A moving slide on a packaging machine has an open channel along its top, 79 mm wide and 180 long, which has to be closed against dust and fingers. Both side walls have a groove 1.5 mm deep, from 64.8 to 67.2 mm above the bed, open at the ends until caps are fitted there. Tooling is bolted across the walls at 68 mm and must not rest on this part, a steel strip passes below with its top at 61.8 mm and must not be rubbed, and 2,000 are needed a year.

Only its own weight and an occasional hand load this cover, so a thin ABS moulding is enough. It slides into the two grooves from one end, and the caps then keep it there, so it needs no screws.

The plate is 2 mm thick and 81.2 mm wide. It reaches 1.1 mm into each groove, with 0.4 mm of play a side. Its top lies 1.2 mm under the tooling face, so the load rests on metal only.

A flat plate of this size would bend and warp easily. Five ribs run along its underside, 2 mm deep, and end 1 mm above the steel strip. They are 1.3 mm thick, thinner than the plate, to limit sink marks on the visible side. They keep the cover straight along its length, but hardly stiffen it across the 79 mm between the walls: about 20 N in the middle bends it by 1 mm there, and the ribs then touch the strip. So a hand may press on it only while the slide stands still. The plate's sides and the ribs have 1 degree of draft.

The part in CadQuery (millimetres):

```python
"""Slide cover. Its underside lies on z = 0."""

import cadquery as cq

SLIDE_L = 180
LEDGE_Y = 39.5
COVER_T = 2
COVER_LAP = 1.5
COVER_PLAY = 0.4

rib_t, rib_h, rib_pitch = 1.3, 2, 17

outline = (
    cq.Sketch()
    .rect(SLIDE_L - 0.6, 2 * (LEDGE_Y + COVER_LAP - COVER_PLAY))
    .vertices()
    .fillet(0.5)
)
plate = cq.Workplane("XY").placeSketch(outline).extrude(COVER_T, taper=1)

# The ribs hang from the underside: "YX" looks down, with its x along y
ribs = (
    cq.Workplane("YX")
    .rarray(rib_pitch, 1, 5, 1)
    .slot2D(SLIDE_L - 6, rib_t, 90)
    .extrude(rib_h, taper=1)
)

# Fillet the roots of the ribs
cover = (
    plate.union(ribs)
    .edges(
        cq.selectors.BoxSelector(
            (-SLIDE_L / 2 + 2, -LEDGE_Y, -0.1), (SLIDE_L / 2 - 2, LEDGE_Y, 0.1)
        )
    )
    .fillet(COVER_T / 4)
)

result = cover
```
